In a wire EDM a level rod rocks up to 36° each way about its own axis to follow the leaning wire. A bracket on its rear end carries two wire wheels and a pivot, and rocks with it.

Datum: the pivot's centre, on the rod's axis; x runs toward the rod, z up, and the wire runs in the plane y = 0.

- The rod's end is 14 mm in diameter with flats 1 mm deep on both y sides. It reaches from x = 54 back to x = 34.
- The wheels have 32 mm rims and hubs 16 mm wide. They turn on 8 mm shoulder screws with M6 threads, at x -12, z -38 and at x -145, z 15. The second leads the wire in along the rod's axis.
- A lever turns on a like screw at the pivot. Its 36 mm wide body starts 30 mm above the pivot and leans up to 36° each way along x, also behind the wheels' plane. A 16 mm rod slides through the lever and on down past the pivot, in front of the wheels, at y -15 to -31.
- A fixed wheel's rim stands at x = -167.
- The wire pulls 12 N, so a wheel takes up to 17 N.
- Fluid spray; 50 a year.

All three axles must be parallel, with both wheels in the wire's plane, so I mill the bracket in one piece from stainless 304, which stands the spray.

A 14 mm thick cheek lies behind the wheels, with its face 8 mm from the wire's plane, where the hubs end. Three M6 threads in it take the shoulder screws. Wheels come off from the open side. The lever's rod stands before the wheel at x = -12, so the lever must first lean toward the tail: at 20° the rod just clears the rim, at 25° by 3 mm.

A tail carries the far wheel and ends at x = -157, 10 mm short of the fixed rim. The wheel's 17 N acts about 115 mm from the tail's root, which is some 30 mm deep: 2 N m gives about 1 MPa. Near the pivot the cheek rises only 13 mm. The leaning lever's lowest corner comes down to about 13.6 mm at 36°, so it passes, but by only 0.6 mm.

The shank is 22 mm long with a 14 mm bore. Two M5 set screws press on the rod's flat and fix the angle between wheels and rod.

The model, in FreeCAD:

```python
"""The bracket, a yoke. Its tail carries the swivel wheel, which leads the wire in along the rod's axis and rocks with the rod"""

import FreeCAD as App
import Part
from FreeCAD import Vector

FLAT = 1  # depth of the flat under a set screw
WIRE_X = 381
MAIN_R = 20
IDLER_R = 15
HUB_W = 16
LINK_L = 816
ROD_END = 14
HEAD_W = 40
YOKE_SHANK = (32, 54)
YOKE_BACK = 22
YOKE_TOP = 68
FOLLOWER = (-12, 38)
SWIVEL_X = -600
PITCH = {5: 0.8, 6: 1}
RIGHT = Vector(1, 0, 0)
BACK = Vector(0, 1, 0)


def wide(size, middle=0):
    return middle - size / 2, middle + size / 2


def prism(points, span):
    """Extrudes a closed outline of (x, z) points over a span of y; a third number rounds that corner."""
    start, end = span
    corners = [Vector(p[0], start, p[1]) for p in points]
    solid = Part.Face(Part.makePolygon(corners + corners[:1])).extrude(BACK * (end - start))
    for radius in sorted({p[2] for p in points if len(p) > 2}):
        middles = [Vector(p[0], (start + end) / 2, p[1]) for p in points if p[2:] == (radius,)]
        edges = [e for e in solid.Edges if any(e.CenterOfMass.distanceToPoint(m) < 0.001 for m in middles)]
        solid = solid.makeFillet(radius, edges)
    return solid


def tap(d, length, grip, seats):
    """Threads from the front, with room for the lead of the tap."""
    depth = length - grip + 3.5 * PITCH[d]
    return [Part.makeCylinder(d / 2, depth, seat + BACK * grip, BACK) for seat in seats]


def yoke(cheek):
    """A cheek for the wheels, on a shank."""
    start, end = YOKE_SHANK
    shank = Part.makeBox(end - start, HEAD_W / 2 + YOKE_BACK, 26, Vector(start, -HEAD_W / 2, -13))
    bore = Part.makeCylinder(ROD_END / 2, end - start, Vector(start, 0, 0), RIGHT)
    return prism(cheek, (HUB_W / 2, YOKE_BACK)).fuse(shank).removeSplitter().cut(bore)


WHEEL_X = WIRE_X - MAIN_R
PIVOT_X = WHEEL_X - LINK_L
swivel = SWIVEL_X - PIVOT_X
front, (tip, neck) = YOKE_SHANK[1], wide(24, swivel)

part = yoke([(-14, 13, 6), (front, 13), (front, -YOKE_TOP), (-30, -YOKE_TOP), (-30, -24, 10), (tip, -10, 8), (tip, IDLER_R + 12, 8),
             (neck, IDLER_R + 12, 8), (neck + 21, 6, 10), (-30, 6, 10)])

# Yoke set screws
holes = tap(5, 12, -2, [Vector(x, FLAT - ROD_END / 2 - 12, 0) for x in (YOKE_SHANK[0] + 7, YOKE_SHANK[1] - 6)])
# Shoulder screws of the pivot, the wheel below it (the follower) and the swivel wheel on the tail
holes += tap(6, 10, 0, [Vector(x, HUB_W / 2, z) for x, z in ((0, 0), (FOLLOWER[0], -FOLLOWER[1]), (swivel, IDLER_R))])

result = part.cut(holes)
Part.show(result)
```
